This covers the left side of a delivery robot's base; 2,000 a year. Datum: the floor below the drive axle, x outward from the robot's middle, y aft, z up.

- Skin at x 240, turning in at 45 degrees from z 152 to 172. The end covers' edges lie at y ±260.4.
- Support: steel tabs behind the skin at x 237, y ±228, z 44, and chassis bosses at x 203, y ±170, z 166, under a top cover whose underside is at z 169.
- The drive wheel is 140 mm across and ends at x 228; its domed cap, 115 mm across at x 237, reaches x 243. It is centred at y 0, z 70, and moves 12 mm up and 7 down.
- Stop button for a 16 mm hole, 27 mm high, at y -205, z 94. It may reach x 250. The chassis edge is at x 212, from z 122 to 144.
- Flush magnetic door, 114 x 71 x 11 mm, at y 167, z 104.5. Behind it go three 16 mm panel units and a 56 x 44 mm socket board.

Both end seams should look equal although lengths vary by 1 mm. Expect knocks.

Injection moulding in PC-ABS suits a tough shell with this many details. The wall is 3 mm, and the mould opens sideways, so both wells, the arch and every boss lie along its pull.

The cover is 519.2 mm long, which leaves a 0.8 mm seam at each end. Round screw holes would fix where it sits, whatever its length. The two lower holes are therefore countersunk slots with 2 mm of travel, and the fitter centres the cover between its seams. They also absorb heat: 20 K moves them 456 x 68e-6 x 20 = 0.6 mm apart. The top tabs' slots run inward, so there it is their width that lets the cover move along its length. They are 6 mm wide at the M4 screws, for 1 mm either way like the lower ones; at 4.6 mm they would leave only 0.3 mm, and block most of the lower slots' travel.

The stop button sits in a well 17 mm deep, so its head ends at x 250. Two ribs above its well end 0.5 mm from the chassis and pass a hard blow on.

The arch is 166 mm wide and reaches z 146, above the risen cap; the tyre rises behind the skin. Slotted tabs reach under the top cover. The door's well holds its magnets, three 16.2 mm holes, a window for the sockets and four posts for the board.

The model, in FreeCAD:

```python
"""Left cover. The right cover, with the well of the service door."""

import math
import FreeCAD as App
import Part
from FreeCAD import Vector

SIDES = (1, -1)
LEFT = Vector(1, 0, 0)
CLEAR = {3: 3.4, 4: 4.5, 5: 5.5, 6: 6.6, 8: 9}
SUNK = {3: 6.8, 4: 9, 6: 13.5}  # countersinks for ISO 10642
BODY_X = 240
BODY_Y = 380
SEAM_Y, SEAM_GAP = 260, 0.4
WALL = 3
SKIRT_Z = 28.5
CREASE_Z = 152
TOP_Z = 172
SHOULDER, LAND = TOP_Z - CREASE_Z, 1
ARCH_Y, ARCH_TOP_Y, ARCH_KNEE_Z, ARCH_Z = 83, 39, 112, 146
ARCH_RETURN, ARCH_RETURN_Z = (1.8, 25), (31, 107)  # the arch's upright sides turn inward: thickness and depth; from and to
TAB_W, TAB_REACH, TAB_SCREW = 24, 46, 37  # tabs under the top cover, measured in from the skin
SIDE_TAB_Y = 170
SKIRT_SCREW_Y = 228
SKIRT_SCREW_Z = 44
SKIRT_SLOT = 2  # each side cover's two screws have this much travel along it
TAB_SLOT = 4 + SKIRT_SLOT  # width of the top tabs' slots at their M4 screws, for the same travel
STOP_Y, STOP_Z, STOP_WELL, STOP_WELL_DEEP = -205, 94, (35, 46), 17
STOP_RIB, STOP_RIB_Z, STOP_RIB_OFF = (2, 18), 133, 20  # they pass a blow on the stop button to the chassis
DOOR_Y, DOOR_Z, DOOR_W, DOOR_H, DOOR_WELL = 167, 104.5, 114, 71, 11  # service door, on the left side
SERVICE_Y = 143
SERVICE_Z = 96
SERVICE_HOLES = (48, 36)
SERVICE_DEEP = 24
SWITCHES = {"power": (183, 109), "brake": (210, 109), "charge": (196, 84)}  # behind the service door
DOOR_MAGNETS = ((-44, 25), (44, 25))
MAGNET_D = 8
MAGNET_H = 3
MAGNET_SEAT = 8.2
WING_X = 212
NECK_X = 150
PANEL_HOLE = 16.2
TAB_Z = TOP_Z - 2 * WALL


def tan(degrees):
    return math.tan(math.radians(degrees))


def grid(size, at=(0, 0)):
    """The four corners of a hole pattern."""
    return [(at[0] + s * size[0] / 2, at[1] + t * size[1] / 2) for s in SIDES for t in SIDES]


def oblong(w, h, r, at, depth):
    """A rectangle parallel to the flank, with corner radius r; depth is negative inside the skin."""
    x = BODY_X + depth
    if not r:
        corners = [Vector(x, at[0] + s * w / 2, at[1] + t * h / 2) for s, t in ((1, 1), (-1, 1), (-1, -1), (1, -1))]
        return Part.makePolygon(corners + corners[:1])
    arcs = []
    for i, (s, t) in enumerate(((1, 1), (-1, 1), (-1, -1), (1, -1))):
        y, z = at[0] + s * (w / 2 - r), at[1] + t * (h / 2 - r)
        angles = [math.radians(90 * i + a) for a in (0, 45, 90)]
        arcs.append([Vector(x, y + r * math.cos(a), z + r * math.sin(a)) for a in angles])
    edges = []
    for i, arc in enumerate(arcs):
        edges.append(Part.Arc(*arc).toShape())
        edges.append(Part.LineSegment(arc[2], arcs[(i + 1) % 4][0]).toShape())
    return Part.Wire(edges)


def slot(length, width, at, depth):
    """A slot parallel to the flank, with its length between centres."""
    x, (y, z), a, r = BODY_X + depth, at, length / 2, width / 2
    return Part.Wire([
        Part.LineSegment(Vector(x, y - a, z - r), Vector(x, y + a, z - r)).toShape(),
        Part.Arc(Vector(x, y + a, z - r), Vector(x, y + a + r, z), Vector(x, y + a, z + r)).toShape(),
        Part.LineSegment(Vector(x, y + a, z + r), Vector(x, y - a, z + r)).toShape(),
        Part.Arc(Vector(x, y - a, z + r), Vector(x, y - a - r, z), Vector(x, y - a, z - r)).toShape(),
    ])


def prism(w, h, at, start, end, draft=0.0, r=0.0):
    """An oblong drawn from start to end along the flank's normal, narrowing by draft."""
    inset = abs(end - start) * tan(draft)
    near = oblong(w, h, r, at, start)
    far = oblong(w - 2 * inset, h - 2 * inset, r - inset if r else 0, at, end)
    return Part.makeLoft([near, far], True, True)


def cylinder(at, d, start, end):
    """A round hole from start in to end."""
    return Part.makeCylinder(d / 2, start - end, Vector(BODY_X + end, *at), LEFT)


def cone(at, d, start, end, draft):
    """A round boss or cored hole of diameter d at start."""
    far = d / 2 - abs(end - start) * tan(draft)
    return Part.makeCone(d / 2, far, abs(end - start), Vector(BODY_X + start, *at), LEFT if end > start else -LEFT)


def slab(points, reach):
    """An outline of (x, z) points, drawn as far as reach to both sides."""
    outline = [Vector(x, -reach, z) for x, z in points]
    return Part.Face(Part.makePolygon(outline + outline[:1])).extrude(Vector(0, 2 * reach, 0))


def top_tab(across):
    """A slotted tab under the top cover, drafted along its cover's pull."""
    root, mid = SHOULDER - 2.4, TAB_Z + WALL / 2
    tab = prism(TAB_W, WALL, (across, mid), -root, -TAB_REACH, 0.5)
    tab = tab.cut(prism(TAB_SLOT + 0.7, 2 * WALL, (across, mid), -TAB_REACH, -TAB_SCREW, 2))
    return tab.cut(Part.makeCylinder(TAB_SLOT / 2, 2 * WALL, Vector(BODY_X - TAB_SCREW, across, mid - WALL)))


def skirt_slots():
    """A side cover's countersunk slots: it is set midway between its seams, however it has shrunk."""
    slots = []
    deep = (SUNK[3] - CLEAR[3]) / 2
    for s in SIDES:
        at = (s * SKIRT_SCREW_Y, SKIRT_SCREW_Z)
        slots.append(Part.Face(slot(SKIRT_SLOT, CLEAR[3], at, 0)).extrude(LEFT * -(WALL + 1)))
        slots.append(Part.makeLoft([slot(SKIRT_SLOT, SUNK[3], at, 0), slot(SKIRT_SLOT, CLEAR[3], at, -deep)], True, True))
    return slots


def magnet_boss(at, floor):
    return cone(at, MAGNET_D + 4, 1 - floor - WALL, -floor - MAGNET_H - 2, 3)


def magnet_seat(at, floor):
    return cylinder(at, MAGNET_SEAT, 0.5 - floor, -floor - MAGNET_H)


DOOR_CUPS = [((DOOR_Y + y, DOOR_Z + z), DOOR_WELL) for y, z in DOOR_MAGNETS]


def stop_well(grow=0.0):
    return prism(STOP_WELL[0] + 2 * grow, STOP_WELL[1] + 2 * grow, (STOP_Y, STOP_Z),
                 -0.5 if grow else 0.5, -STOP_WELL_DEEP - grow, 3, STOP_WELL[0] / 2 + grow - 1)


def door_well(grow=0.0):
    return prism(DOOR_W + 0.8 + 2 * grow, DOOR_H + 0.8 + 2 * grow, (DOOR_Y, DOOR_Z),
                 -0.5 if grow else 0.5, -DOOR_WELL - grow, 1, 6 + grow)


def door_hollows():
    return [door_well(), *[magnet_seat(*cup) for cup in DOOR_CUPS]]


def side_room():
    """All that lies inside a side cover."""
    crease, inner = CREASE_Z - WALL * tan(22.5), BODY_X - SHOULDER - LAND
    return slab([(BODY_X - WALL, -TOP_Z), (BODY_X - WALL, crease), (inner, crease + BODY_X - WALL - inner), (inner, 2 * TOP_Z), (0, 2 * TOP_Z), (0, -TOP_Z)], BODY_Y)


def make_right_cover():
    cover = slab([(BODY_X, SKIRT_Z), (BODY_X, CREASE_Z), (BODY_X - SHOULDER, TOP_Z), (NECK_X, TOP_Z), (NECK_X, SKIRT_Z)], SEAM_Y - SEAM_GAP)
    cover = cover.cut(side_room())
    half = [(ARCH_Y, 0), (ARCH_Y, ARCH_KNEE_Z), (ARCH_TOP_Y, ARCH_Z)]
    outline = [Vector(BODY_X + 1, y, z) for y, z in half + [(-y, z) for y, z in half[::-1]]]
    arch = Part.Face(Part.makePolygon(outline + outline[:1])).extrude(LEFT * -(WALL + 2))
    arch = arch.makeFillet(10, [e for e in arch.Edges if e.BoundBox.XLength > 1 and e.CenterOfMass.z > 1])
    cover = cover.cut(arch)
    (thick, deep), (low, high) = ARCH_RETURN, ARCH_RETURN_Z
    cover = cover.fuse([prism(thick, high - low, (s * (ARCH_Y + thick / 2), (low + high) / 2), -WALL, -deep, 0.6) for s in SIDES])
    cover = cover.fuse(stop_well(WALL)).removeSplitter()
    cover = cover.cut(stop_well())
    cover = cover.cut(cylinder((STOP_Y, STOP_Z), PANEL_HOLE, 0, -STOP_WELL_DEEP - WALL))
    cover = cover.fuse([prism(*STOP_RIB, (STOP_Y + s * STOP_RIB_OFF, STOP_RIB_Z), 0.5 - WALL, WING_X + 0.5 - BODY_X, 0.6) for s in SIDES])
    cover = cover.fuse([top_tab(y) for y in (-SIDE_TAB_Y, 0, SIDE_TAB_Y)])
    return cover.cut(skirt_slots()).removeSplitter()


posts = grid(SERVICE_HOLES, (SERVICE_Y, SERVICE_Z))
cover = make_right_cover()
cover = cover.fuse(door_well(WALL)).removeSplitter()
cover = cover.fuse([magnet_boss(*cup) for cup in DOOR_CUPS] + [cone(at, 6.5, 1 - DOOR_WELL - WALL, -SERVICE_DEEP, 1.5) for at in posts])
cover = cover.cut(door_hollows())
cover = cover.cut([cone(at, 2.4, -SERVICE_DEEP, 9 - SERVICE_DEEP, 0.5) for at in posts])
ports = [cylinder(at, PANEL_HOLE, 1 - DOOR_WELL, -DOOR_WELL - WALL) for at in SWITCHES.values()]
ports.append(prism(SERVICE_HOLES[0] - 9, SERVICE_HOLES[1] - 6, (SERVICE_Y, SERVICE_Z), 1 - DOOR_WELL, -DOOR_WELL - WALL, r=2))
cover = cover.cut(ports)

result = cover.removeSplitter()
Part.show(result)
```
